Inside a floor-scrubbing robot, a dirty-water tank 424 mm wide and 396 mm long needs a support, with the suction turbine hung beneath it. Taken from the midline and the rear face of an upright steel bulkhead, the tank's centre lies 250 mm back, with four M6 inserts on 340 × 240 mm in its floor; a 50 mm suction pipe comes through 42 mm to the right and 188 mm back, with three M6 turbine mounts round it on a 172 mm circle, at -45, 75 and 195 degrees counted from the left toward the rear; and a 4 mm steel post, 190 mm wide, whose top edge meets the underside, stands 408 mm back. The water weighs 490 N, the sag must stay under 1 mm so that the pipe's seal keeps its place, and 500 are needed a year.

The load is modest, so stiffness decides. A flat 3 mm sheet over the 408 mm between bulkhead and post would sag about 2 mm under 490 N. Turning up both side edges, to 30 mm above the sheet, raises its second moment of area some sixty times. That stiffens the edges; between them the sheet still bends as a plate of 434 × 408 mm, which sags about 0.7 mm if its edges are taken as hinged. The post is only 190 mm wide, and the flanges' rear ends hang free beside it: even borne by the bulkhead alone, they add about 0.1 mm in the middle. Under the water alone that makes about 0.8 mm; the empty tank and the turbine weigh some 110 N more, and bring it to nearly 1 mm. But the weld along the bulkhead keeps the sheet from turning there, and a plate with one edge so held sags a third less: about 0.6 mm under the whole 600 N. With the flanges' 0.1 mm the sag is thus about 0.7 mm, inside the limit of 1 mm.

The part is therefore one laser-cut piece of 3 mm S235 with two bends, welded to bulkhead and post and then powder-coated. The flanges stand 431 mm apart inside, which leaves the tank 3.5 mm at each side and keeps it from wandering while it is screwed down. The sheet is 430 mm long and runs 18 mm past the post, so there is room for a weld.

A 62 mm hole gives the suction pipe 6 mm all round. Three 8 mm holes locate M6 weld nuts for the turbine's mounts, and four 6.6 mm holes pass the tank's screws from below.

CAD program (OpenSCAD, mm):

```openscad
// Shelf. The origin is on the floor under the robot's drive axle, +x is left and +y is the rear: the bulkhead's rear face lies at y = -46, and the sheet's top at z = 780.

$fn = 96;
eps = 0.1;

SIDES = [1, -1];
CLEAR_M6 = 6.6;  // ISO 273 medium
SUMP = [424, 396, 328];
SUMP_Y = 204;
SUMP_Z = 780;
STANDPIPE_AT = [-42, 142];
STANDPIPE_D = 50;
SUMP_REAR = SUMP_Y + SUMP[1] / 2;
BULK_Y = -50;
WALL_T = 4;
PANEL_T = 3;
FLANGE = 32;
HORN_TURN = 45;
TURBINE_HOLES_D = 172;
BOBBIN_HOLE_D = 8;
SUMP_INSERTS = [340, 240];
BULK_REAR = BULK_Y + WALL_T;

// A hole through the sheet.
module bore(d) {
    translate([0, 0, SUMP_Z - PANEL_T - eps])
        cylinder(d = d, h = PANEL_T + 2 * eps);
}

// A block's section with its two lower corners rounded, standing on y = 0.
module round_bottom(w, h, r) {
    hull() {
        for (s = SIDES)
            translate([s * (w / 2 - r), r])
                circle(r);
        translate([-w / 2, r])
            square([w, h - r]);
    }
}

// The section of sheet t thick, bent up at both sides. The inside radius is t.
module bent(t, w, h) {
    difference() {
        round_bottom(w, h, 2 * t);
        translate([0, t])
            round_bottom(w - 2 * t, h - t + eps, t);
    }
}

x = SUMP[0] / 2 + 5;  // middle of the flange's sheet
length = SUMP_REAR - 18 - BULK_REAR;

difference() {
    translate([0, BULK_REAR + length, SUMP_Z - PANEL_T])
        rotate([90, 0, 0])
            linear_extrude(length)
                bent(PANEL_T, 2 * x + PANEL_T, FLANGE + PANEL_T / 2);

    // turbine: the standpipe's opening and the bobbins' holes
    translate(STANDPIPE_AT) {
        bore(STANDPIPE_D + 12);
        for (k = [0 : 2])
            rotate(HORN_TURN - 90 - 120 * k)
                translate([TURBINE_HOLES_D / 2, 0])
                    bore(BOBBIN_HOLE_D);
    }

    // sump inserts
    for (sx = SIDES, sy = SIDES)
        translate([sx * SUMP_INSERTS[0] / 2, SUMP_Y + sy * SUMP_INSERTS[1] / 2])
            bore(CLEAR_M6);
}
```
